In a vacuum feedthrough, a pack of ring magnets and pole rings sits between two 6004 ball bearings in a 42 H7 bore, and this ring separates the pack from a bearing at each end, so that the magnets' flux doesn't pass into the balls. The bearings' facing sides are 30 mm apart and the pack is 25.5 mm long; a shaft of 24 mm turns through the middle, and the pack's end faces are flat only outside 36 mm. One atmosphere pushes the pack towards the vacuum with about 93 N, which the ring passes to the bearing's outer ring; 160 are needed a year.

The ring has to carry a small push and no flux, so the material matters more than the strength. I take 303, an austenitic stainless steel that is practically non-magnetic, suits a vacuum and turns well. Two rings share 30 - 25.5 = 4.5 mm; at 2 mm each they leave 0.5 mm, so the pack can't jam the bearings apart.

The outside is 41.96 mm, which slides into the 42 mm bore. The bore is 36 mm: it matches the flat of the pack's end face, bears only on the bearing's outer ring, and stays 6 mm clear of the shaft. The section left is about 365 mm², so 93 N gives 0.3 MPa. It is turned from tube, parted off and faced to length, with 0.3 mm chamfers on the outer edges to lead it in.

CAD program (CadQuery, mm):

```python
"""Pole spacer. Not magnetic: keeps the seal's flux out of a bearing."""

import cadquery as cq

FIT = 0.04  # comes off a spigot
SEAL_BORE = 42
POLE_HEEL_D = 36
POLE_SPACER = 2

POLE_D = SEAL_BORE - FIT

spacer = (
    cq.Workplane("XY")
    .circle(POLE_D / 2)
    .extrude(POLE_SPACER)
    .edges("%CIRCLE")
    .chamfer(0.3)
    .faces(">Z")
    .workplane()
    .hole(POLE_HEEL_D)
)

result = spacer
```
